- Holds two frame plates of a small quadcopter 25 mm apart, face to face.
- An M2 screw enters each end along the axis and reaches 3 to 4.5 mm in, depending on the place.
- Eight of the twelve stand beside a propeller duct. A light strip passes there, 2.1 mm from the post's axis, and must not be touched.
- These eight also back a foam bumper, 22 mm tall. In a bump at 1.5 m/s one post may take 180 N sideways, spread over that height.
- Needed: 36,000 a year, all alike, for dry outdoor use.

At this number the part should be a plain length of bar: 6061-T6, 3.5 mm round, sawn to 25 mm and tapped at both ends.

The diameter leaves 0.35 mm to the light strip, and 0.75 mm of wall round an M2 thread. Held at its ends, the post sees 180 × (25/4 − 22/8) = 630 N·mm in the middle. On 4.2 mm³ that is 150 MPa, against a yield of about 275 MPa.

The threads are 6 mm deep in 7.2 mm holes, so the longest screw can't bottom. The middle 10.6 mm stays solid, where the bending is greatest. Both ends are the same, so the post can't be fitted the wrong way round. A 0.15 mm chamfer breaks the edges.

CAD program (CadQuery, mm):

```python
"""Standoff."""

import cadquery as cq

M2 = 2
M2_CORE = 1.6
BREAK = 0.3
POST_D, POST_L, POST_THREAD, POST_DRILLED = 3.5, 25, 6, 7.2
d = POST_D
length = POST_L

post = (
    cq.Workplane("XY")
    .circle(d / 2)
    .extrude(length)
    .edges("%CIRCLE")
    .chamfer(BREAK / 2)
    .faces(">Z")
    .workplane()
    .cboreHole(M2_CORE, M2, POST_THREAD, POST_DRILLED)
    .faces("<Z")
    .workplane()
    .cboreHole(M2_CORE, M2, POST_THREAD, POST_DRILLED)
)

result = post
```
